Screws press a transformer's coils down from brackets on the upper clamp. This part stiffens one bracket at the rear, where sensor cables also run along the clamp.

- Datum: the corner where the bracket's top meets the clamp's side wall.
- Bracket: 12 mm plate, 66 mm wide, reaching 111 mm out. An M12 screw with a lock nut stands in the middle of its width, 65 mm out, and pushes it up with 4.3 kN when the coils are hot. A spanner must reach the nut.
- Wall: 5 mm steel, flat for 84 mm up, then bent inward with a 10 mm outer radius into the clamp's web. Inside, a rib crosses the clamp 30 mm to one side of the screw.
- Cables pass parallel to the wall, 20 mm out and 20 mm up, in a snap-in bushing for a 20 mm hole. It grips up to 6.4 mm, paint included; its flange is 24 mm across.
- A neutral bar crosses 108 mm out, from 41 mm up. Keep 12 mm away.
- 900 are needed yearly.

The screw's 4.3 kN acts 65 mm out from a 5 mm wall, which would bend if the bracket stood alone. A triangular web of 6 mm S235 on top of the bracket carries the moment up the wall. It is laser-cut and welded to both, and 6 mm suits the bushing's grip.

It stands at the bracket's edge, in line with the rib inside the clamp. That leaves 27 mm from its face to the screw's axis for a spanner.

The foot is 107 mm long and the height 91 mm. At the top a beak reaches 2.5 mm over the clamp's bend, so the thrust enters the web and not only the thin wall. The sloping edge keeps 26 mm from the neutral bar; a full rectangle would come within 1 mm.

The 20 mm cable hole leaves 10 mm of steel to the wall and to the bracket. In the section through it, 4.3 kN x 45 mm over the 4100 mm³ left gives 47 MPa in bending, without counting the bracket.

The part in OpenSCAD (millimetres):

```openscad
// Rear gusset.
// Its bracket lies along x and the clamp's leg along y; cable: how far from the bracket a cable passes through.

$fn = 96;

FRAME_Y = 160;
BRACKET_T = 12;
BRACKET_Z = 870;
GUSSET_T = 6;
GUSSET_NOSE = 8;
GUSSET_BEAK = 2.5;
UPPER_GUSSET = [107, 91];  // long, high; the top 7 of the height lie over the clamp's bend
LOOM_Y = 180;
LOOM_Z = 902;
LOOM_HOLE = 20;

module gusset(length, outline, cable = 0) {
    linear_extrude(GUSSET_T, center = true)
        difference() {
            polygon(concat([[0, 0], [length, 0], [length, GUSSET_NOSE]], outline));
            if (cable > 0)
                translate([LOOM_Y - FRAME_Y, cable])
                    circle(d = LOOM_HOLE);
        }
}

cable = LOOM_Z - BRACKET_Z - BRACKET_T;

length = UPPER_GUSSET[0];
height = UPPER_GUSSET[1];

gusset(length, [[GUSSET_NOSE, height], [-GUSSET_BEAK, height], [0, height - GUSSET_BEAK]], cable);
```
